This part closes the front of a servo motor and carries the whole motor on a robot. Datum: mounting face, x to the rear, on the shaft axis; angles from a side's normal, counter-clockwise as seen from the rear.

- Robot: pad 220 square, pilot 200 h7 in a bore 5 deep, four M12 on a 235 circle at 45°.
- Oil seal 52 × 7, x = -3 to 4; the shaft is 35 across there.
- Bearing 90 × 23 from x = 11, in a steel liner 94.09 outside, x = 11 to 31.
- Brake: seats at x = 16 on four M5 screws at radius 77.5, at 45°, tips at x = 8. Its bore is 104, up to x = 31.5.
- Frame: front end at x = 18, bore 194 H6, 8.5 deep, sealed to IP65. Its barrel is 214 across, with a pad 51 wide in the middle of each side, a rib 17 wide at each M8 bolt, and fins.
- Four M8 bolts at radius 112.5, from 30° in quarter turns, tips at x = 7, 9.4 kN each when cold and up to 18 kN when warm.

The bearing brings 1.2 kN across and 290 N along; peak torque is 75 N m. It runs at up to 100 °C. We need 3,000 a year.

The M8 bolts end blind in the flange, so it has to be solid: 18 thick, and 16 at the corners where the M12 bolts pass. Next to it the web is only 5. I choose gravity die casting in A356, because it feeds such a thick section better than pressure casting, and leave 1.5 of stock on the faces to be turned.

The bearing boss tapers to 100 across at its end and so passes inside the brake's 104 bore. Its seat is bored to 94, which gives the liner at least 0.09 of shrink when cold; warming by 80 K takes away about 0.075 (A356 grows by 21.5 millionths a kelvin, steel by 11.5), so it just stays tight. Eight ribs, 4 wide, tie the boss to the spigot. The brake sits on four posts only, so just those are faced.

The spigot is 193.98 across and 8 long. Its groove leaves 2 mm for a 2.5 mm O-ring, a squeeze of a fifth. The M8 tap drills stop about 1.8 short of the mounting face, which keeps them sealed. Four M10 holes take jacking screws to push the pilot out of the robot.

The model, in CadQuery:

```python
"""Front bracket. z = 0 is the mounting face; z points to the rear, as the brief's x does, and x along a side's normal."""

import math
import cadquery as cq

BRACKET_STOCK = 1.5
CORE_DRAFT = 3
PITCH = {3: 0.5, 4: 0.7, 5: 0.8, 6: 1, 8: 1.25, 10: 1.5}
SIDES = (0, 90, 180, 270)
DIAGONALS = (45, 135, 225, 315)
FLANGE, FLANGE_CORNER_D, FLANGE_T, FLANGE_EAR_T = 220, 268, 18, 16
PILOT_D, PILOT_H = 200, 4  # pilot 200 h7
MOUNT_PCD, MOUNT_D = 235, 13.5  # four M12 bolts
JACK_PCD, JACK_M, JACK_OFFSET = 250, 10, 8  # jacking threads, degrees off the diagonals
EJECTOR_D, EJECTOR_DEPTH, HOLE_CHAMFER = 10, 0.3, 0.6
DISH_D, DISH_X, HUB_D, HUB_BLEND = 191, 2, 59, 5
DISH_RIB_W, DISH_RIB_H = 6, 3
WEB_X, BOSS_D, BOSS_X = 7, 102, 31  # inner face of the web, bearing boss
INNER_RIB_W, INNER_RIB_X, BRAKE_POST_D = 4, 13, 14
SEAL_OD = 52
SEAL_W = 7
SEAL_X, SEAL_LIP_D, SEAL_LIP_T = -3, 44, 2
REGISTER_D = 194
REGISTER_PLAY = 0.02
SPIGOT_L, SPIGOT_BORE = 8, 182
ORING_D = 190
ORING_GROOVE_W = 3.4
ORING_LAND = 2
RELIEF_D, RELIEF_OD, RELIEF_DEPTH = 215, 225, 0.8  # relief in the joint faces, which opens as a slit at each pad
LAND_EDGE, LAND_TIP = (110, 58), (92, 66.5)  # where the raised land leaves the flange's side and meets the last fin
BARREL_D = 214
RIB_ANGLE = 30
RIB_W = 17
BOLT_R = 112.5
BOLT_M = 8
BOLT_ANGLES = tuple(RIB_ANGLE + a for a in SIDES)
BOLT_TAP = 13
LOBE_D = 247
FRONT_BEARING = (40, 90, 23, 56, 78)
FRONT_BEARING_X = 11
BEARING_SHOULDER_D = 80
LINER_WALL = 2
FRONT_LINER_D = FRONT_BEARING[1] + 2 * LINER_WALL
BRAKE_X = 16
BRAKE_R = 77.5
BRAKE_SCREW_M = 5
BRAKE_TAP = 9.5


def polar(r, angle):
    return r * math.cos(math.radians(angle)), r * math.sin(math.radians(angle))


def lean(height, angle):
    return height * math.tan(math.radians(angle))


def ring_of(r, angles):
    return [polar(r, a) for a in angles]


def placed(piece, points, z):
    """Copies of a piece at the points of the plane z."""
    return cq.Workplane("XY", origin=(0, 0, z)).pushPoints(points).eachpoint(lambda loc: piece.val().moved(loc), True)


def chamfered(points):
    """Breaks each corner that is given as (r, z, chamfer)."""
    out = []
    for k, (r, z, *size) in enumerate(points):
        if not size:
            out.append((r, z))
            continue
        for r1, z1, *_ in (points[k - 1], points[(k + 1) % len(points)]):
            share = size[0] / math.hypot(r1 - r, z1 - z)
            out.append((r + (r1 - r) * share, z + (z1 - z) * share))
    return out


def outline(workplane, points):
    """A polygon; a corner that is given as (x, y, radius) is rounded."""
    corners = []
    for k, (x, y, *radius) in enumerate(points):
        if not radius:
            corners.append([(x, y)])
            continue
        corner = cq.Vector(x, y, 0)
        before, after = [(cq.Vector(p[0], p[1], 0) - corner).normalized() for p in (points[k - 1], points[(k + 1) % len(points)])]
        half = before.getAngle(after) / 2
        reach = radius[0] / math.tan(half)
        middle = (before + after).normalized() * (radius[0] / math.sin(half) - radius[0])
        corners.append([(v.x, v.y) for v in (corner + before * reach, corner + middle, corner + after * reach)])
    sketch = workplane.moveTo(*corners[-1][-1])
    for start, *arc in corners:
        sketch = sketch.lineTo(*start)
        if arc:
            sketch = sketch.threePointArc(*arc)
    return sketch.close()


def round_piece(points):
    """A round piece from half its section, as (r, z)."""
    return outline(cq.Workplane("XZ"), points).revolve(360, (0, 0, 0), (0, 1, 0))


def bore(profile):
    return round_piece([(0, profile[0][1]), *profile, (0, profile[-1][1])])


def tap_drill_depth(m, depth):
    return depth + 1.5 * PITCH[m] + 0.1


def tapped_hole(m, depth):
    """A blind thread from z = 0 downward, with the room that the tap drill leaves under it."""
    core, floor = (m - PITCH[m]) / 2, -tap_drill_depth(m, depth)
    return round_piece([(0, 0), (m / 2, 0), (m / 2, -depth), (core, -depth), (core, floor), (0, floor - lean(core, 20))])


def rib(r0, r1, width, height, z):
    """A drafted radial rib with rounded roots that stands on z; a negative height hangs under it."""
    foot, root, base = width / 2 + 1.2, z - math.copysign(0.05, height), z - math.copysign(0.5, height)
    half = [(foot, base), (foot, root), (width / 2, root, 1), (width / 2 - lean(abs(height), CORE_DRAFT), z + height, width / 4)]
    points = [*half, *[(-p[0], *p[1:]) for p in reversed(half)]]
    return outline(cq.Workplane("YZ", origin=(r0, 0, 0)), points).extrude(r1 - r0)


def lobed_outline(side, corner_d, notch_d, rib_edge, fin_edge):
    """The frame's outline without its fins: a square with round corners, notched for the mounting bolts."""
    notch = (
        cq.Sketch()
        .polygon([*rib_edge, (FLANGE / 2, FLANGE / 2), *fin_edge, rib_edge[0]])
        .circle(notch_d / 2, mode="s")
    )
    lobed = cq.Sketch().rect(side, side).circle(corner_d / 2, mode="i")
    for a in SIDES:
        lobed = lobed.face(notch, angle=a, mode="s")
    return lobed.vertices().fillet(1.5)


def spigot_profile(face, way):
    """The spigot that enters the frame, with its O-ring groove, from its tip to the joint face."""
    r = (REGISTER_D - REGISTER_PLAY) / 2
    steps = [(SPIGOT_BORE / 2 - 1, SPIGOT_L), (r, SPIGOT_L, 0.8), (r, ORING_LAND + ORING_GROOVE_W), (ORING_D / 2, ORING_LAND + ORING_GROOVE_W), (ORING_D / 2, ORING_LAND), (r, ORING_LAND), (r, 0), (FLANGE_CORNER_D / 2 + 1, 0)]
    return [(p[0], face + way * p[1]) for p in chamfered(steps)]


BRACKET_FACE = chamfered([(DISH_D / 2 - 1, -PILOT_H), (PILOT_D / 2, -PILOT_H, 0.6), (PILOT_D / 2, 0), (FLANGE_CORNER_D / 2 + 1, 0)])
BRACKET_SEAL_BORE = chamfered([(HUB_D / 2 + 1, -PILOT_H), (SEAL_OD / 2, -PILOT_H, 0.7), (SEAL_OD / 2, SEAL_X + SEAL_W), (SEAL_LIP_D / 2, SEAL_X + SEAL_W), (SEAL_LIP_D / 2, WEB_X)])
BRACKET_SEAT = chamfered([(BOSS_D / 2 + 1, BOSS_X), (FRONT_LINER_D / 2, BOSS_X, 0.5), (FRONT_LINER_D / 2, FRONT_BEARING_X), (BEARING_SHOULDER_D / 2 - 1, FRONT_BEARING_X)])
BRACKET_SPIGOT = spigot_profile(FLANGE_T, 1)
JACK_ANGLES = tuple(a + JACK_OFFSET for a in DIAGONALS)


def front_bracket_casting():
    stock = BRACKET_STOCK
    tip, spigot, boss, lip = -PILOT_H - stock, FLANGE_T + SPIGOT_L + stock, BOSS_X + stock, SEAL_X + SEAL_W
    seal_r, seat_r, register_r = SEAL_OD / 2 - stock, FRONT_LINER_D / 2 - stock, REGISTER_D / 2 + stock
    flange = cq.Sketch().rect(FLANGE, FLANGE).circle(FLANGE_CORNER_D / 2, mode="i").vertices().fillet(2)
    casting = cq.Workplane("XY", origin=(0, 0, -stock)).placeSketch(flange).extrude(FLANGE_EAR_T + stock, taper=1)
    fin_edge = [(LAND_EDGE[1] - 2, LAND_EDGE[0] + 5), LAND_TIP[::-1], (LAND_TIP[1], BARREL_D / 3)]
    rib_edge = [polar(r, RIB_ANGLE + math.degrees(math.asin((RIB_W / 2 + 0.7) / r))) for r in (REGISTER_D / 2, FLANGE_CORNER_D / 2)]
    land = lobed_outline(FLANGE - 0.8, LOBE_D + 2.5, BARREL_D, rib_edge, fin_edge)  # room for a small M12 washer, 20 across; a plain one, 24 across, would strike the land
    casting = casting.union(
        cq.Workplane("XY", origin=(0, 0, FLANGE_EAR_T)).placeSketch(land).extrude(FLANGE_T + stock - FLANGE_EAR_T, taper=CORE_DRAFT)
    )
    casting = casting.cut(cq.Workplane("XY").circle(DISH_D / 2 + 1).extrude(2 * FLANGE_T, both=True))
    # pilot, dish, seal hub, bearing boss and spigot
    casting = casting.union(round_piece([
        (PILOT_D / 2 + 4, 0), (PILOT_D / 2 + 4, -stock), (PILOT_D / 2 + stock + 0.2, -stock, 1), (PILOT_D / 2 + stock, tip), (DISH_D / 2, tip), (DISH_D / 2 - 0.6, DISH_X, 2), (HUB_D / 2 + 1, DISH_X, HUB_BLEND), (HUB_D / 2, tip, 1.5),
        (seal_r, tip), (seal_r - 0.4, lip - stock, 0.8), (SEAL_LIP_D / 2 - stock, lip - stock), (SEAL_LIP_D / 2 - stock - 0.2, lip + SEAL_LIP_T),
        (BEARING_SHOULDER_D / 2 - 0.4, lip + SEAL_LIP_T, 1.5), (BEARING_SHOULDER_D / 2, FRONT_BEARING_X + stock), (seat_r - 0.7, FRONT_BEARING_X + stock, 0.8), (seat_r, boss),
        (BOSS_D / 2 - 1, boss), (BOSS_D / 2, WEB_X, 2), (SPIGOT_BORE / 2 - 0.8, WEB_X, 2), (SPIGOT_BORE / 2, spigot), (register_r, spigot), (register_r + 0.3, FLANGE_T + stock, 1), (register_r + 3, FLANGE_T + stock), (register_r + 3, FLANGE_T)]))
    dish_rib = rib(HUB_D / 2 - 1, DISH_D / 2 + 1, DISH_RIB_W, -DISH_RIB_H, DISH_X)
    for a in DIAGONALS:
        casting = casting.union(dish_rib.rotate((0, 0, 0), (0, 0, 1), a))
    inner_rib = rib(BOSS_D / 2 - 2, SPIGOT_BORE / 2 + 1, INNER_RIB_W, INNER_RIB_X - WEB_X, WEB_X)
    for a in SIDES + DIAGONALS:
        casting = casting.union(inner_rib.rotate((0, 0, 0), (0, 0, 1), a))
    brake_post = bore([(BRAKE_POST_D / 2, 0), (BRAKE_POST_D / 2 - 0.5, BRAKE_X + stock - WEB_X)])
    casting = casting.union(placed(brake_post, ring_of(BRAKE_R, DIAGONALS), WEB_X))
    casting = casting.cut(face_relief(FLANGE_T, 1, stock))
    return casting.cut(
        cq.Workplane("XY", origin=(0, 0, FLANGE_EAR_T - EJECTOR_DEPTH))
        .pushPoints(ring_of(JACK_PCD / 2, [a - JACK_OFFSET for a in DIAGONALS]))
        .circle(EJECTOR_D / 2)
        .extrude(1)
    )


def face_relief(face, way, stock):
    floor, top = face - way * RELIEF_DEPTH, face + way * 2 * stock
    return round_piece([(RELIEF_D / 2, floor, 0.6), (RELIEF_OD / 2, floor, 0.6), (RELIEF_OD / 2 + 0.2, top), (RELIEF_D / 2 - 0.2, top)])


def turned_off(profile, z):
    """The stock between a turned profile and the plane z."""
    return round_piece([*profile, (profile[-1][0], z), (profile[0][0], z)])


bracket = (
    front_bracket_casting()
    .cut(turned_off(BRACKET_FACE, -2 * PILOT_H))
    .cut(bore([(BRACKET_SEAL_BORE[0][0], -2 * PILOT_H), *BRACKET_SEAL_BORE]))
    .cut(bore([(BRACKET_SEAT[0][0], BOSS_X + 2), *BRACKET_SEAT]))
    .cut(turned_off(BRACKET_SPIGOT, BOSS_X))
)
brake_points = ring_of(BRAKE_R, DIAGONALS)
bracket = bracket.cut(
    cq.Workplane("XY", origin=(0, 0, BRAKE_X)).pushPoints(brake_points).circle(BRAKE_POST_D / 2 + 1).extrude(2)
)
bracket = bracket.cut(placed(tapped_hole(BRAKE_SCREW_M, BRAKE_TAP), brake_points, BRAKE_X))
bracket = bracket.cut(placed(tapped_hole(BOLT_M, BOLT_TAP), ring_of(BOLT_R, BOLT_ANGLES), FLANGE_T))
for pcd, angles, d in ((MOUNT_PCD, DIAGONALS, MOUNT_D), (JACK_PCD, JACK_ANGLES, JACK_M)):
    # a through hole, countersunk at both ends
    hole = bore([(d / 2 + HOLE_CHAMFER, 0), (d / 2, HOLE_CHAMFER), (d / 2, FLANGE_EAR_T - HOLE_CHAMFER), (d / 2 + HOLE_CHAMFER, FLANGE_EAR_T)])
    bracket = bracket.cut(placed(hole, ring_of(pcd / 2, angles), 0))

result = bracket
```
